- Job: the upper shell of a robot's head, over its camera and computer.
- Datum: the head's tilt axis; y to the rear, z up.
- Jaw: meets the crown at z 49. Its sides and back end there in an outline 212 mm wide, to y 118. Four 3.9 mm holes rise through it at x ±64, y −72 and x ±52, y 98.
- Camera: two 14 mm lenses at x ±30, z 88, their fronts at y −116. They must see out.
- Computer: reaches x 55 and z 111; a cable loops up to z 128.
- Visor: a sheet curved to 300 mm radius about a line at z 100, its inner face foremost at y −124. It is glued on over the lenses.
- Load: its own weight and careless hands.
- Making: our filament printers take 250 x 210 mm, and 210 mm high; there are no moulds.
- 10 a year.

The shell must cover the lenses in front and meet the jaw behind, and it comes out 226 mm wide, 255 mm deep and 107 mm high. That is too large for the filament printers. It is powder-printed in PA12 in one piece, which also needs no supports inside the dome.

The wall is 2.5 mm, as it carries little more than itself. The top is at z 156, which leaves about 25 mm above the cable's loop.

The front follows the visor's 300 mm radius, so the sheet lies on it for gluing. Behind the visor is a window 96 x 28 mm with 6 mm corners. It clears the lenses by 11 mm at the sides and 7 mm above and below.

Four bosses, 16 mm high, grow out of the front and back walls. Screws of 3.5 mm come up through the jaw and form their threads there, so no heads show on the crown.

The model, in build123d:

```python
"""Head crown."""

import math
from functools import cache
from build123d import *

ADD, CUT, KEEP = Mode.ADD, Mode.SUBTRACT, Mode.INTERSECT
HEAD_HALF, HEAD_TOP, HEAD_SEAM, HEAD_FRONT, HEAD_BACK, HEAD_WALL, HEAD_EDGE = 113, 156, 49, -124, 131, 2.5, 8  # from the tilt axis
JAW_R = 43
VISOR_R = 300
VISOR_Z = 100
WAY = {"X": (1, 0, 0), "Y": (0, 1, 0), "Z": (0, 0, 1)}


def sin(degrees):
    return math.sin(math.radians(degrees))


def cos(degrees):
    return math.cos(math.radians(degrees))


def plane(axis, at):
    """The sketch plane across an axis. It shows (y, z) for X, (x, z) for Y and (x, y) for Z."""
    return {"X": Plane.YZ.offset(at), "Y": Plane.XZ.offset(-at), "Z": Plane.XY.offset(at)}[axis]


def spot(axis, at, u, v):
    return {"X": (at, u, v), "Y": (u, at, v), "Z": (u, v, at)}[axis]


def along(origin, z):
    return Plane(origin, z_dir=z).location


class Via(tuple):
    """In an outline: a point that the arc between its two neighbours passes."""


def outline(points):
    """A face from corners (u, v), rounded corners (u, v, radius) and Via points."""
    path = []
    for k, p in enumerate(points):
        if len(p) == 3:
            here, before, after = (Vector(q[0], q[1]) for q in (p, points[k - 1], points[(k + 1) % len(points)]))
            a, b = (before - here).normalized(), (after - here).normalized()
            half = math.acos(a.dot(b)) / 2
            path += [here + a * (p[2] / math.tan(half)), Via(here + (a + b).normalized() * (p[2] / math.sin(half) - p[2])), here + b * (p[2] / math.tan(half))]
        else:
            path.append(p if isinstance(p, Via) else Vector(*p))
    edges = []
    for k, p in enumerate(path):
        then, last = path[(k + 1) % len(path)], path[(k + 2) % len(path)]
        if isinstance(then, Via):
            edges.append(Edge.make_three_point_arc(p, tuple(then), last))
        elif not isinstance(p, Via) and (then - p).length > 1e-6:
            edges.append(Edge.make_line(p, then))
    return Face(Wire(edges))


def both_sides(points):
    """An outline that is symmetric about v, from its half at +u."""
    return [*points, *(type(p)((-p[0], *p[1:])) for p in reversed(points))]


def prism(axis, start, end, points, mode=ADD):
    extrude(plane(axis, start) * outline(points), amount=abs(end - start), dir=Vector(WAY[axis]) * math.copysign(1, end - start), mode=mode)


def block(x, y, z, mode=ADD, r=0):
    """A box between pairs of coordinates, its upright edges rounded by r."""
    prism("Z", *z, [(u, v, r) if r else (u, v) for u, v in ((x[0], y[0]), (x[1], y[0]), (x[1], y[1]), (x[0], y[1]))], mode)


def about(half):
    return -half, half


def rod(axis, start, end, d, spots=((0, 0),), mode=ADD):
    with Locations(*(Plane(spot(axis, (start + end) / 2, u, v), z_dir=WAY[axis]).location for u, v in spots)):
        Cylinder(d / 2, abs(end - start), mode=mode)


def bore(axis, start, end, d, spots=((0, 0),)):
    rod(axis, start, end, d, spots, CUT)


SCREW_SIZES = {  # thread, clearance hole, pilot hole, head, head's height
    "2.2": (2.2, 2.5, 1.7, 4.2, 1.8), "2.9": (2.9, 3.3, 2.3, 5.5, 2.4), "3.5": (3.5, 3.9, 2.8, 6.6, 2.9), "4.2": (4.2, 4.6, 3.3, 8, 3.5),
    "M2": (2, 2.4, 2, 4, 1.6), "M3": (3, 3.4, 3, 5.6, 2.4), "M4": (4, 4.5, 4, 8, 3.1), "M5": (5, 5.5, 5, 9.5, 3.7)}


class Screws:
    """A set of like pan-head screws: their heads bear at `head` on an axis, and their shanks point along it (way 1) or against it (-1)."""

    def __init__(self, size, length, axis, head, way, spots):
        self.size, self.length, self.axis, self.head, self.way, self.spots = size, length, axis, head, way, spots
        _, self.clearance, self.pilot, self.head_d, _ = SCREW_SIZES[size]

    def holes(self, sunk=0):
        """Clearance holes, counterbored so far behind the heads."""
        bore(self.axis, self.head, self.head + self.way * self.length, self.clearance, self.spots)
        if sunk:
            bore(self.axis, self.head, self.head - self.way * sunk, self.head_d + 0.8, self.spots)

    def pilots(self, more=1.5):
        bore(self.axis, self.head, self.head + self.way * (self.length + more), self.pilot, self.spots)

    def moved(self, along=0, u=0, v=0):
        """The same screws, seen from another origin."""
        return Screws(self.size, self.length, self.axis, self.head + along, self.way, [(a + u, b + v) for a, b in self.spots])


CROWN_SCREWS = Screws("3.5", 19, "Z", HEAD_SEAM - 8, 1, [(s * x, y) for x, y in ((64, -72), (52, 98)) for s in (-1, 1)])


@cache
def head_body(inset):
    """The head's skin, or a surface so far inside it: its side outline met with its front outline."""
    arc = lambda centre, r, angle: (centre[0] + (r - inset) * cos(angle), centre[1] + (r - inset) * sin(angle))
    face, brow_r, nape_r, cheek_r = (HEAD_FRONT + VISOR_R, VISOR_Z), 38, 165, 215
    brow_angle = 180 - math.degrees(math.asin((HEAD_TOP - brow_r - VISOR_Z) / (VISOR_R - brow_r)))
    brow = (face[0] + (VISOR_R - brow_r) * cos(brow_angle), HEAD_TOP - brow_r)
    nape, cheek = (HEAD_BACK - nape_r, 112), (HEAD_HALF - cheek_r, 104)
    with BuildPart() as body:
        prism("X", *about(HEAD_HALF + 5), [
            arc(face, VISOR_R, 214), Via(arc(face, VISOR_R, 190)), arc(brow, brow_r, brow_angle), Via(arc(brow, brow_r, 135)), arc(brow, brow_r, 90),
            (HEAD_BACK - inset, HEAD_TOP - inset, 14 - inset), arc(nape, nape_r, 0), Via(arc(nape, nape_r, -40)), arc(nape, nape_r, -80), (0, -70)])
        prism("Y", *about(HEAD_BACK + 10), both_sides([arc(cheek, cheek_r, -55), Via(arc(cheek, cheek_r, -25)), arc(cheek, cheek_r, 0), (HEAD_HALF - inset, HEAD_TOP + 10)]), KEEP)
        block(about(150), about(150), (-JAW_R - 3, -100), CUT)
        fillet([e for e in body.edges() if abs(e.center().X) > 40 and e.center().Z > -JAW_R], HEAD_EDGE - inset)
    return body.part


with BuildPart() as room:
    add(head_body(HEAD_WALL))
    for x, y in CROWN_SCREWS.spots:
        block((x - 5, x + 5), (y - math.copysign(5, y), math.copysign(150, y)), (0, HEAD_SEAM + 16), CUT)
with BuildPart() as crown:
    add(head_body(0))
    add(room.part, mode=CUT)
    block(about(150), about(150), (HEAD_SEAM, -100), CUT)
    prism("Y", HEAD_FRONT - 5, HEAD_FRONT + 10, both_sides([(48, 74, 6), (48, 102, 6)]), CUT)  # the camera's window
    CROWN_SCREWS.pilots()

result = crown.part
```
